- Job: holds a wheel's reducer and motor, and slides upright on sprung guides, 25 mm up and 0.7 mm down.
- Datum: wheel axis; x along, y up, z outward from the module's inner face.
- Sliders: four, 44 mm wide, at x = ±94, y = 54 and -33; faces at z = 58; M5 threads on 32 x 36 mm. Grease ports at y = 20.2 and 0.8, fed from below.
- Reducer: 90 mm neck; 136 mm flange seated at z = 71, with six M8 on a 120 mm circle at 0 and ±30 degrees, both sides. A key reaches its coupling from below at x = 18, z = 27.
- Motor flange: 96 mm square, at z = 16, M5 at (±40, ±40).
- Springs: 40 mm across, 101.25 long, tops at y = 138, x = ±49, z = 47.
- Stops: y = 126 and -59, met by 20 mm pads, 25 and 6 mm high.
- Room: a bay 242 mm wide, y up to 109, z up to 80; 152 mm wide below z = 32 and above y = 109; below z = 20 a window 100 mm wide, y up to 78. The upper corners of bay and window have a radius of 10.5 mm.
- Load: 8.4 kN, 173 mm outside the springs. Dusty hall; 200 a year.

The overhung load is a couple on the sliders: 8.4 kN x 173 / 2 / 87 mm = 8.4 kN on each. The upper ones are pressed and the lower ones pulled, so the wings that hold them must be stiff. I mill the carrier from C45 and blacken it; aluminium wings would bend three times as far.

The wings are 21 mm thick and 240 mm wide. The body between the sliders is 143.5 mm wide in a gap of 144. It bears on one side's sliders as the datum and stands clear of the other's, so it can't force the rails apart.

The spring pockets are 41 mm wide and 44.25 mm deep, which puts their floors at y = 36.75. Only 1.5 mm of steel is left there beside the 90 mm bore; I accept this because the reducer's neck fills the bore.

Pad pockets 5 and 4.7 mm deep set the two stops. One drilled way in each wing, with a nipple's thread at its foot, feeds both ports.

CAD program (build123d, mm):

```python
"""Carrier."""

from math import cos, radians, sin
from build123d import *

DROOP = 0.7
LEAD = 0.5  # lead-in chamfer of the spring pockets; the reducer's bore has twice this
PITCH = {5: 0.8, 6: 1, 8: 1.25, 10: 1.5}
TAP_DRILL = {5: 4.2, 6: 5, 8: 6.8, 10: 8.5}
CLEARANCE = {5: 5.5, 6: 6.6, 8: 9, 10: 11}
COUNTERBORE = {5: 9.5, 6: 11, 8: 14.5, 10: 17.5}
RUN_OUT = 2  # pitches of core hole under a blind thread
MODULE_T = 80
LOW, HIGH = -59, 126  # bottom and top of the housing
BLOCK_T = 20
TOP = HIGH + BLOCK_T
BAY_W = 242
RAIL_Z = 28
SPRINGS = [(-49, 47), (49, 47)]  # x, z
SPRING_FREE = 102
SAG = 0.75  # under the empty frame's 230 N a corner: it floats on the springs, which just stay seated at full droop
SPRING_FITTED = SPRING_FREE - SAG
SPRING_POCKET = 41
COVER_T = 6
SEAT_T = 2
SPRING_FLOOR = TOP - COVER_T - SEAT_T - SPRING_FITTED
GUIDE_X, GUIDE_H = 94, 30
SLIDER_W = 44
UPPER_SLIDER, SLIDER_PITCH = 54, 87
SLIDER_Y = [UPPER_SLIDER, UPPER_SLIDER - SLIDER_PITCH]
SLIDER_HOLES = [(x, y) for x in (-16, 16) for y in (-18, 18)]
SLIDER_SCREWS = [(s * GUIDE_X + x, middle + y) for s in (-1, 1) for middle in SLIDER_Y for x, y in SLIDER_HOLES]
PORT_Y = 33.8
PORT_D = 3
GREASE_Z = 71
NIPPLES = [(x, GREASE_Z) for x in (-GUIDE_X, GUIDE_X)]  # x, z
PORTS = [(x, y) for x in (-GUIDE_X, GUIDE_X) for y in (SLIDER_Y[0] - PORT_Y, SLIDER_Y[1] + PORT_Y)]
NIPPLE_D = 8
NIPPLE_PITCH = 1
WAY_D, WAY_L, WAY_THREAD = NIPPLE_D - NIPPLE_PITCH, 79, 8
CARRIER_LOW, CARRIER_TOP, CARRIER_BACK, CARRIER_FACE = -57, 81, 22, 71
BOSS_W, BOSS_Z, BOSS_R = 96, 16, 8  # the boss that reaches into the window
CARRIER_W, CARRIER_EASE = 2 * GUIDE_X - SLIDER_W, 0.5  # one side bears on its sliders as the datum, the other stands clear
WING_W, WING_Z, WING_FACE, WING_SINK = BAY_W - 2, RAIL_Z + GUIDE_H, MODULE_T - 1, 6
WING_R = 11  # its upper corners clear the bay's
RECESS_D = 138  # for the reducer's flange
PAD_SINK = 5
PAD_POCKET = 20.2
PADS = [(-13, 42), (13, 42)]
REBOUND_H, REBOUND_PADS = 6, [(-56, 42), (56, 42)]
REBOUND_SINK = REBOUND_H - (CARRIER_LOW - LOW - DROOP)
FLANGE_THREAD = 7.5
FLANGE_SCREWS = [(x * (BOSS_W / 2 - BOSS_R), y * (BOSS_W / 2 - BOSS_R)) for x in (-1, 1) for y in (-1, 1)]
KEY_D, KEY_HOLE = 9, [(18, 27)]  # x, z: a hex key reaches the coupling's clamp screw from below
NECK_D = 90
MOUNT_CIRCLE = 120
MOUNT_THREAD = 14
MOUNT_SCREWS = [(MOUNT_CIRCLE / 2 * cos(radians(a)), MOUNT_CIRCLE / 2 * sin(radians(a))) for a in (-30, 0, 30, 150, 180, 210)]


def face(origin, normal):
    """The place of a hole or a screw: Z points out of the material."""
    return Plane(origin, z_dir=normal).location


def on_top(spots, y):
    return [face((x, y, z), (0, 1, 0)) for x, z in spots]


def on_bottom(spots, y):
    return [face((x, y, z), (0, -1, 0)) for x, z in spots]


def on_front(spots, z):
    return [face((x, y, z), (0, 0, 1)) for x, y in spots]


def on_back(spots, z):
    return [face((x, y, z), (0, 0, -1)) for x, y in spots]


def turned(outline):
    """A body of revolution about Z, from its (radius, z) corners."""
    with BuildPart() as body:
        with BuildSketch(Plane.XZ):
            Polygon(*outline, align=None)
        revolve(axis=Axis.Z)
    return body.part


def stepped(*steps):
    """A hole as a solid: (diameter, depth) for each step, from z = 0 downward."""
    outline, z = [(0, 0)], 0
    for d, depth in steps:
        outline += [(d / 2, -z), (d / 2, -depth)]
        z = depth
    return turned(outline + [(0, -z)])


def tapped(m, depth):
    return stepped((m, depth), (TAP_DRILL[m], depth + RUN_OUT * PITCH[m]))


def counterbored(m, sink, depth):
    return stepped((COUNTERBORE[m], sink), (CLEARANCE[m], depth))


def holes(hole, places):
    return [place * hole for place in places]


def rims(part, d):
    return part.edges().filter_by(GeomType.CIRCLE).filter_by(lambda edge: abs(2 * edge.radius - d) < 0.01)


BASE = (Align.CENTER, Align.MIN)


def wing_outline():
    with BuildSketch() as outline:
        with Locations((0, CARRIER_LOW)):
            Rectangle(WING_W, CARRIER_TOP - CARRIER_LOW, align=BASE)
        fillet(outline.vertices().group_by(Axis.Y)[-1], WING_R)
    return outline.sketch


wings = wing_outline()
with BuildPart() as carrier:
    with BuildSketch(Plane.XY.offset(WING_Z)):
        add(wings)
    extrude(amount=WING_FACE - WING_Z)
    with BuildSketch(Plane.XY.offset(CARRIER_BACK)), Locations((CARRIER_EASE / 2, CARRIER_LOW)):  # body
        Rectangle(CARRIER_W - CARRIER_EASE, CARRIER_TOP - CARRIER_LOW, align=BASE)
    extrude(amount=WING_Z - CARRIER_BACK)
    with BuildSketch(Plane.XY.offset(BOSS_Z)) as boss:
        with Locations((0, CARRIER_LOW)):
            Rectangle(BOSS_W, BOSS_W / 2 - CARRIER_LOW, align=BASE)
        fillet(boss.vertices().group_by(Axis.Y)[-1], BOSS_R)
    extrude(amount=CARRIER_BACK - BOSS_Z)
    with Locations((0, 0, WING_FACE)):
        CounterBoreHole(NECK_D / 2, RECESS_D / 2, WING_FACE - CARRIER_FACE)
    chamfer(rims(carrier, NECK_D).sort_by(Axis.Z)[-1], 2 * LEAD)
    add(holes(stepped((KEY_D, -CARRIER_LOW)), on_bottom(KEY_HOLE, CARRIER_LOW)), mode=Mode.SUBTRACT)
    add(holes(stepped((SPRING_POCKET, CARRIER_TOP - SPRING_FLOOR)), on_top(SPRINGS, CARRIER_TOP)), mode=Mode.SUBTRACT)
    chamfer(rims(carrier, SPRING_POCKET).group_by(Axis.Y)[-1], LEAD)
    add(holes(stepped((PAD_POCKET, PAD_SINK)), on_top(PADS, CARRIER_TOP)), mode=Mode.SUBTRACT)
    add(holes(stepped((PAD_POCKET, REBOUND_SINK)), on_bottom(REBOUND_PADS, CARRIER_LOW)), mode=Mode.SUBTRACT)
    add(holes(tapped(8, MOUNT_THREAD), on_front(MOUNT_SCREWS, CARRIER_FACE)), mode=Mode.SUBTRACT)
    add(holes(counterbored(5, WING_SINK, WING_FACE - WING_Z), on_front(SLIDER_SCREWS, WING_FACE)), mode=Mode.SUBTRACT)
    add(holes(stepped((NIPPLE_D, WAY_THREAD), (WAY_D, WAY_L)), on_bottom(NIPPLES, CARRIER_LOW)), mode=Mode.SUBTRACT)
    add(holes(stepped((PORT_D, GREASE_Z - WING_Z)), on_back(PORTS, WING_Z)), mode=Mode.SUBTRACT)
    add(holes(tapped(5, FLANGE_THREAD), on_back(FLANGE_SCREWS, BOSS_Z)), mode=Mode.SUBTRACT)

result = carrier.part
```
